This frame carries all digits and palm drives of a small robot hand; 120 a year, dry rooms. Datum at the wrist: x to the thumb, y to the back, z to the fingers, mm.

- Four finger pivots along y, in bushes of 7.5 outside diameter, at (x, z): (26, 122.5), (2.5, 131), (−15.7, 121.2), (−29.5, 109).
- Below each pivot a drive frame bears on plane y = 7: two 5 mm pilots with M2 screws, 12.8 apart, the upper at z 103.2, 111.7, 103.3, 91.1. A 2 mm dowel below each frame's motor keeps it on its screw: (25, 50.7), (1.5, 59.2), (−16, 50.8), (−29.8, 38.6).
- At y = 22.6 a worm passes each pivot, 7.9 to its thumb side, leaning 30, 19, 10, 10° thumbward. It needs a 7 mm cup seat, an M9×0.5 plug and a 12 × 10 motor held; thrust 140 N.
- Thumb bracket: M3 at (−0.5, 29), (−0.5, 44); 2 mm dowels at (3.2, 33), (−3, 39.5). Its 12 × 10 motor, 12 along x, passes through the plate at (−11, 30.75).
- Wrist, at z = 16.3: three M3 at 0, 90, 180°, two 2 mm dowels at 45, 135°, from x toward y on a 19 mm circle about x 5, y 10.5.
- Palm push: 60 N at z = 89.
- Covers and boards screw on where there's room.

Pressed cups, fine threads and four pivots must keep their places under load, so the frame is one piece of 6061-T6, milled from solid and anodised.

The base is a 3 mm plate with a rim 2 mm wide that stands 4 mm above it. Round the pivots a deck raises the thickness to 9.5 mm. Each bore then holds two bushes, one from each face, which resist a finger's tilt.

The walls for the worms grow from this deck to y = 28.5. Cup seat and plug thread share one axis, so the worm runs true. The plug's wall is 2.5 mm thick. Beside the cup, two cheeks grip the motor's 10 mm side with 0.05 mm of play each and take its torque.

At the wrist the plate thickens to a foot 25 mm wide and 16 mm deep, with 7.7 mm of length for the M3 threads. Webs tie the screw posts to rim and deck. A step in the front face lets the straight index finger swing through.

CAD program (build123d, mm):

```python
"""Chassis."""

import math
from functools import cache
from typing import NamedTuple
from build123d import *

class Bush(NamedTuple):
    pin: float
    seat: float
    length: float  # under the flange
    flange_d: float
    flange: float


class Wheel(NamedTuple):
    teeth: int
    face: float
    setback: float  # along the worm, from the motor's face to the wheel's axis
    reach: float  # and on to the plug

    @property
    def plug(self):
        return self.setback + self.reach

    @property
    def outside(self):
        return MODULE * (self.teeth + 2)

    @property
    def room(self):
        return self.outside + 0.25


class Finger(NamedTuple):
    x: float  # spread axis
    z: float
    stout: bool
    spread: float
    spread_range: tuple
    mcp: float
    pip: float = 0
    worm_lean: float = 0  # of the spread motor


FINGERS = {
    "index": Finger(26, 122.5, True, 23, (-15, 25), 35, 25, 30),
    "middle": Finger(2.5, 131, True, 7, (-20, 25), 35, 16, 19),
    "ring": Finger(-15.7, 121.2, False, -6, (-26, 15), 10, 0, 10),
    "little": Finger(-29.5, 109, False, -25.5, (-26, 4), 4, 0, 10),
}
RUN = 0.02
PRESS = 0.02
LEAD_IN = 0.3
SPREAD_BUSH = Bush(6, 7.5, 4, 9, 0.7)
ROD_PIN = 2
CLEAR = {1.6: 1.8, 2: 2.4, 3: 3.4}  # ISO 273 clearance holes
SHIM = 0.5
RELIEF = 1.3
MOTOR_W = 12
MOTOR_T = 10
GEARBOX_L = 9
CAN_L = 15
ENCODER_T = 1
CAP_L = 4
MOTOR_L = GEARBOX_L + CAN_L + ENCODER_T + CAP_L
FLOAT = 0.05  # round a motor: its pocket takes the torque, and its shaft only turns what it drives
SOCKET_FROM = 0.9
MODULE = 0.7
WORM_PITCH_D = 6
FINGER_WHEEL = Wheel(14, 4, 8.5, 5.2)
ROOT_WHEEL = Wheel(20, 4, 9.5, 5.6)
WORM_BUSH = Bush(5, 7, 2.4, 8.2, 0.6)
WORM_WALL = 3.1
PLUG_D = 9
PLUG_L = 2.5
SPREAD_Y = 22.6
LUG_HALF_W, CHEEK_L = 6.4, 5
RING_NUT_L = 1.8
THRUST_T = 4
FRAME_W = 13.4
FRAME_FLOOR = 1.6
FRAME_GAP = 23.3
FRAME_TOP = 2.5
FRAME_SCREWS, PILOT_D, PILOT_L = (9.6, 22.4), 5, 1.4
STOUT_BLOCK_W = 19
SLIM_W = 12
BLOCK_UNDER = 4
SWING_AT = (-1, -10.5)
BOX_W = 24
THUMB_MOTOR_Z = 5.75
YOKE_T = 3
YOKE_Z = 21
BRACKET_SCREWS = ((-0.5, 29), (-0.5, 44))
BRACKET_DOWELS = ((3.2, 33), (-3, 39.5))
PALM = ((-14.5, 14.5, 2), (19, 14.5, 2), (23, 20.5, 5), (32, 30.5, 15), (38, 45, 12), (38, 108, 20), (40.6, 123.5, 7), (28, 135, 12), (14, 136.8, 6),
        (8, 139, 7), (-3.5, 139, 7), (-9, 131.5, 4), (-23, 129.5, 7), (-27, 119.5, 3), (-38, 115.5, 7), (-38, 45, 12), (-32, 31, 15), (-19.5, 21, 6))
HALF_W, WALL, GAP = 38, 1.6, 0.2
CHASSIS_Y = 7
PLATE_Y = 10
RIM_Y = 14
DECK_Y = 16.5
FOOT_Y = 23
LUG_Y = 28.5
RIM_W = 2
HEEL_SCREWS, LINER_SCREW = ((-16.5, 43.5), (-14.6, 21)), (23, 29)
SIDE_SCREWS = (98, 62, 49.5)
SIDE_SCREW_Y = 10.2
BACK_SCREWS = ((-5, 83), (32, 92), (-22.5, 28.5), (31.5, 43), (16.3, 115))
STUB_AT = (5, 10.5)
STUB_H = 16.3
STUB_PCD = 19
STUB_SCREWS = (0, 90, 180)
STUB_DOWELS = (45, 135)
FOOT_TOP = 24
DRIVER_HOLES, CONTROLLER_HOLES = ((13.5, -14.5), (-13.5, 14.5)), ((-10.5, 0), (10.5, -7.5))
DRIVERS_AT, CONTROLLER_AT = ((-17.2, 61), (17.2, 71)), (13, 36.5)
GROMMET_D, GROMMETS = 10, ((-23, 37), (14, 50))  # a motor's plug passes the holes


def polar(radius, angle, about=(0, 0)):
    return about[0] + radius * math.cos(math.radians(angle)), about[1] + radius * math.sin(math.radians(angle))


def joined(corners):
    """A face from corners (in, middle, out); the middle of a sharp corner is None."""
    edges = []
    for (start, middle, end), following in zip(corners, corners[1:] + corners[:1]):
        if middle is not None:
            edges.append(Edge.make_three_point_arc(start, middle, end))
        if (following[0] - end).length > 1e-6:
            edges.append(Edge.make_line(end, following[0]))
    face = Face(Wire(edges))
    return face if face.normal_at().Z > 0 else -face


def rounded(*points):
    """A polygon through (x, y) or (x, y, corner radius)."""
    corners = []
    for k, point in enumerate(points):
        here, radius = Vector(*point[:2]), point[2] if len(point) > 2 else 0
        back, on = ((Vector(*points[i % len(points)][:2]) - here).normalized() for i in (k - 1, k + 1))
        half = math.acos(back.dot(on)) / 2
        leg = radius / math.tan(half)
        corners.append((here + back * leg, here + (back + on).normalized() * (radius / math.sin(half) - radius) if radius else None, here + on * leg))
    return joined(corners)


def wrapped(*circles):
    """The outline of a band laid anticlockwise round circles (x, y, radius); a negative radius is a hollow, 0 a corner."""
    normals = [math.atan2(b[1] - a[1], b[0] - a[0]) - math.acos((a[2] - b[2]) / math.dist(a[:2], b[:2])) for a, b in zip(circles, circles[1:] + circles[:1])]
    corners = []
    for k, (x, y, radius) in enumerate(circles):
        turn = (normals[k] - normals[k - 1]) % math.tau if radius > 0 else -((normals[k - 1] - normals[k]) % math.tau)
        start, middle, end = (Vector(*polar(radius, math.degrees(normals[k - 1] + turn * f), (x, y))) for f in (0, 0.5, 1))
        corners.append((start, middle if radius else None, end))
    return joined(corners)


def oblong(x0, x1, y0, y1, radius=0):
    return rounded((x0, y0, radius), (x1, y0, radius), (x1, y1, radius), (x0, y1, radius))


def discs(diameter, *centres):
    return [Face(Wire.make_circle(diameter / 2, Plane((*centre, 0)))) for centre in centres]


def tight(diameter):
    return diameter - PRESS


def along(axis, sketch, start, end, mode=Mode.ADD):
    """Extrudes a sketch in the other two coordinates from start to end along "X", "Y" or "Z"."""
    plane = {"X": Plane.YZ.offset(start), "Y": Plane.XZ.offset(-start), "Z": Plane.XY.offset(start)}[axis]
    faces = [face for shape in (sketch if isinstance(sketch, list) else [sketch]) for face in shape.faces()]
    extrude([plane * face for face in faces], amount=end - start, dir=getattr(Axis, axis).direction, mode=mode)


def cut(axis, sketch, start, end):
    along(axis, sketch, start, end, Mode.SUBTRACT)


def bore_from(start, way, diameter, depth):
    """A flat-bottomed hole from a point along a direction."""
    with Locations(Plane(start, z_dir=way)):
        Cylinder(diameter / 2, depth, align=(Align.CENTER, Align.CENTER, Align.MIN), mode=Mode.SUBTRACT)


def lead_in(mouth, way, diameter):
    with Locations(Plane(mouth, z_dir=way)):
        Cone(diameter / 2 + LEAD_IN, diameter / 2 - LEAD_IN, 2 * LEAD_IN, align=(Align.CENTER, Align.CENTER, Align.MIN), mode=Mode.SUBTRACT)


def square_pocket(x0, x1, y0, y1, *square, radius=RELIEF):
    """A milled pocket; the corners at each x in square are relieved, so that a square part seats against that end."""
    inset = 0.7 * radius
    return [oblong(x0, x1, y0, y1, radius), *discs(2 * radius, *((x + (inset if x == x0 else -inset), y) for x in square for y in (y0 + inset, y1 - inset)))]


def centre_distance(wheel):
    return (MODULE * wheel.teeth + WORM_PITCH_D) / 2


def worm_bores(face, forward, wheel):
    """The cup's seat and the plug's thread, in line from the face of a motor."""
    face, forward = Vector(face), Vector(forward)
    bore_from(face - forward, forward, WORM_BUSH.seat, wheel.plug)
    bore_from(face + forward * (wheel.plug - 1.5), forward, PLUG_D, PLUG_L + 3)


THRUST_Z = SOCKET_FROM + RING_NUT_L  # the thrust bearing stands on the ring nut
SEAT_Z = THRUST_Z + THRUST_T
FLOOR_Z = SEAT_Z + FRAME_FLOOR
ROOF_Z = FLOOR_Z + FRAME_GAP
FRAME_H = ROOF_Z + FRAME_TOP
WHEEL_WAY = 1.1
BRACKET_Z = YOKE_Z + YOKE_T + SHIM
SWING_WHEEL_Z = BRACKET_Z + BOX_W / 2 - THUMB_MOTOR_Z
SWING_MOTOR = (SWING_AT[0] - centre_distance(ROOT_WHEEL), SWING_AT[1] + ROOT_WHEEL.setback)


@cache
def palm_outline(inset=0):
    outline = rounded(*PALM)
    return offset(outline, -inset, mode=Mode.PRIVATE).face() if inset else outline


def spread_motor(finger):
    """In the x-z plane: the face of a finger's spread motor, and the way it points."""
    worm = polar(centre_distance(FINGER_WHEEL), -finger.worm_lean, (finger.x, finger.z))
    return polar(-FINGER_WHEEL.setback, 90 - finger.worm_lean, worm), polar(1, 90 - finger.worm_lean)


def spread_plan(finger):
    """The same as a place in that plane, with y along the motor."""
    return Pos(*spread_motor(finger)[0]) * Rot(0, 0, -finger.worm_lean)


def home_spread(finger):
    return FINGERS["index"].spread_range[1] if finger.stout else -FINGERS["little"].spread_range[0]


def frame_z(finger):
    """The face of a knuckle's motor: at the end of its spread, the base block lies on the top of the drive frame."""
    lean, half = math.radians(home_spread(finger)), (STOUT_BLOCK_W if finger.stout else SLIM_W) / 2
    drop = min(BLOCK_UNDER * math.cos(lean) + half * math.sin(lean), BLOCK_UNDER / math.cos(lean) + FRAME_W / 2 * math.tan(lean))
    return finger.z - drop - 0.02 - FRAME_H


def board_holes(at, holes):
    """A board lies with its parts toward the back, so that its y runs toward -z."""
    return [(at[0] + x, at[1] - y) for x, y in holes]


BOARD_SCREWS = [hole for at in DRIVERS_AT for hole in board_holes(at, DRIVER_HOLES)] + board_holes(CONTROLLER_AT, CONTROLLER_HOLES)
FRAME_HOLES = [(finger.x, frame_z(finger) + z) for finger in FINGERS.values() for z in FRAME_SCREWS]
TAIL_PINS = [(finger.x - (1 if finger.stout else 0.3), frame_z(finger) - MOTOR_L - 2 * FLOAT - ROD_PIN / 2) for finger in FINGERS.values()]  # keep the knuckles' motors on their screws
STUB_HOLES, STUB_PINS = ([polar(STUB_PCD / 2, angle, STUB_AT) for angle in angles] for angles in (STUB_SCREWS, STUB_DOWELS))
CHASSIS_HALF_W = HALF_W - WALL - GAP
SIDE_TAP, SIDE_LUG_Y = 5.5, 12.8
SIDE_BARS = ((-40, -29.5, 44, 76), (29.5, 40, 42, 65))  # carry the side screws
RIM_WEBS = ((-20, 25, 10, FOOT_TOP), (-40, -31, 37.5, 49), (29.5, 40, 83, 106), (28.5, 40, 33, 46), (23.5, 40, 41.5, 46.5), (-6, -2.7, 75.5, 83), (11, 21, 112.5, 122))  # tie the posts to the rim and the deck
DECK = ((-45, 96), (-17.4, 91.2, 1), (-15.4, 101.1, 0.5), (-19.2, 101.8, 2.1), (-18.4, 106.7, 2.1), (-3.6, 103.2, 1), (-1.6, 115.8, 2.1), (11.8, 111.8, 1), (13, 121, 2.1), (20.2, 121, 2.1), (19.8, 109.3, 1), (32, 102.4, 1), (45, 110), (45, 145), (-45, 145))  # carries the spread drives
FINGER_BACKS = rounded((11, 145), (11, 134.6), (18, 132.6), (19.6, 130.1, 2.6), (29, 129.6, 4), (45, 118), (45, 145))  # the index swings through here
KNUCKLE_WAY, KNUCKLE_WAY_DEPTH = (13.6, 24, 130.6, 142, 2.1), 3.8  # and, when it is straight, through this step in the front
LUG_GUSSET, LUG_WEB = ((37, 122), (36.8, 114), (38.2, 118.6, 4), (41, 120)), ((-1, 125.6), (-1, 123.9), (1.8, 122), (2.8, 124.8))  # fill corners that no cutter reaches


def spread_lugs(finger):
    """The plan of the walls for a spread worm's bearing and plug, with the cheeks that hold its motor."""
    # The wall of the index's plug stands 2 mm out of the palm's outline
    return [spread_plan(finger) * oblong(-LUG_HALF_W, LUG_HALF_W, *span, 0.5) for span in ((-CHEEK_L, WORM_WALL), (FINGER_WHEEL.plug, FINGER_WHEEL.plug + PLUG_L))]


@cache
def make_chassis():
    inset, motor = WALL + GAP, MOTOR_T / 2 + FLOAT
    outline = (palm_outline(inset) - FINGER_BACKS).face()
    with BuildPart() as chassis:
        along("Y", outline, CHASSIS_Y, RIM_Y)
        cut("Y", (palm_outline(inset + RIM_W) - Pos(0, -RIM_W) * FINGER_BACKS).face(), PLATE_Y, RIM_Y)
        along("Y", rounded(*DECK) & outline, PLATE_Y, DECK_Y)
        for finger in FINGERS.values():
            along("Y", spread_lugs(finger), CHASSIS_Y, LUG_Y)
        along("Y", rounded(*LUG_GUSSET), CHASSIS_Y, DECK_Y)
        along("Y", rounded(*LUG_WEB), DECK_Y, LUG_Y)
        along("Y", [oblong(*bar, 1) & outline for bar in SIDE_BARS], PLATE_Y, SIDE_LUG_Y)
        heel_pad = wrapped((*BACK_SCREWS[2], 2.75), (-26, 20, 1), (*HEEL_SCREWS[1], 2.5))
        along("Y", discs(5, *BOARD_SCREWS) + [face & outline for face in (heel_pad, *discs(5.5, *BACK_SCREWS), *(oblong(*web) for web in RIM_WEBS))], PLATE_Y, RIM_Y)
        along("Y", oblong(-7.5, 17.5, STUB_H, FOOT_TOP, 0.5) & outline, PLATE_Y, FOOT_Y)
        for finger in FINGERS.values():
            (x, z), (way_x, way_z) = spread_motor(finger)
            room = wrapped((finger.x, finger.z, FINGER_WHEEL.room / 2), (*polar(-WHEEL_WAY, -finger.worm_lean, (finger.x, finger.z)), FINGER_WHEEL.room / 2))
            cut("Y", [room, *(spread_plan(finger) * Rot(0, 0, 90) * face for face in square_pocket(-MOTOR_L, 0, -motor, motor, 0))], DECK_Y, LUG_Y)
            worm_bores((x, SPREAD_Y, z), (way_x, 0, way_z), FINGER_WHEEL)
            cut("Y", discs(SPREAD_BUSH.seat, (finger.x, finger.z)), CHASSIS_Y, DECK_Y)
            lead_in((finger.x, CHASSIS_Y, finger.z), (0, 1, 0), SPREAD_BUSH.seat)
            lead_in((finger.x, DECK_Y, finger.z), (0, -1, 0), SPREAD_BUSH.seat)
        cut("Y", discs(CLEAR[2], *FRAME_HOLES) + discs(CLEAR[3], *BRACKET_SCREWS) + discs(2, *BOARD_SCREWS, *BACK_SCREWS, *HEEL_SCREWS, LINER_SCREW), CHASSIS_Y, RIM_Y)
        cut("Y", oblong(*KNUCKLE_WAY), CHASSIS_Y, CHASSIS_Y + KNUCKLE_WAY_DEPTH)
        cut("Y", discs(PILOT_D, *FRAME_HOLES), CHASSIS_Y, CHASSIS_Y + PILOT_L + 0.1)
        cut("Y", discs(tight(ROD_PIN), *TAIL_PINS) + discs(ROD_PIN + RUN, *BRACKET_DOWELS) + discs(GROMMET_D, *GROMMETS), CHASSIS_Y, RIM_Y)
        cut("Y", Pos(SWING_MOTOR[0], SWING_WHEEL_Z) * oblong(-MOTOR_W / 2 - 0.9, MOTOR_W / 2 + 0.9, -motor - 0.7, motor + 0.7, 2.6), CHASSIS_Y, RIM_Y)
        for side in (-1, 1):
            cut("X", discs(2, *((SIDE_SCREW_Y, z) for z in SIDE_SCREWS)), side * CHASSIS_HALF_W, side * (CHASSIS_HALF_W - SIDE_TAP))
        cut("Z", discs(3, *STUB_HOLES) + discs(ROD_PIN + RUN, *STUB_PINS), STUB_H, FOOT_TOP)
    return chassis.part


result = make_chassis()
```
